A microphone stand has two heads that screw on 5/8"-27 studs, the pivot on the mast and the microphone clip on the boom, and each must be fixed in whatever direction the user wants, with the fingers alone. Measured from the tube's end, the stud has a 2 mm flange and then thread from 3.4 to 20 mm, of which the last 10 mm belong to the head. The pivot's socket has a 20 mm face, while the clip shows a 19 mm threaded brass insert within a 28 mm plastic flange; the yearly need is 100,000.

Only the space below 10 mm is free, and the stud's flange takes the first 2 mm of it. A ring 6 mm thick, jammed against the head, fits and still has about six turns of thread.

The face that jams should bear on metal. I give the ring a 20 mm neck on the head's side, which matches the socket's face and lands on the brass insert of the clip. Its wall is 2 mm over the thread.

Fingers need more diameter than that, so the far end carries a knurled rim, 27 mm across and 2.5 mm thick. The neck holds the rim 3.5 mm away from the head, and it can be gripped even under the clip's 28 mm flange.

The ring is turned from 6061-T6 aluminium bar. Turning, knurling, boring and threading all share one axis. The edges are broken by 0.4 mm for the fingers.

The model, in CadQuery:

```python
"""Lock ring. Z starts at the rim's free face, 4 mm from the tube's end, and runs toward the head."""

import cadquery as cq

MIC_D = 15.88
RING_D = 27
RING_RIM = 2.5
RING_NECK_D = 20
RING_T = 6

# its knurled rim is drawn smooth
ring = cq.Workplane("XY").circle(RING_D / 2).extrude(RING_RIM).edges("%CIRCLE").chamfer(0.4)
ring = ring.union(cq.Workplane("XY").circle(RING_NECK_D / 2).extrude(RING_T))
ring = ring.edges(cq.selectors.RadiusNthSelector(0)).edges("<Z").fillet(0.4)
ring = ring.faces(">Z").edges().chamfer(0.4)
ring = ring.faces(">Z").workplane(origin=(0, 0, RING_T)).hole(MIC_D)

result = ring
```
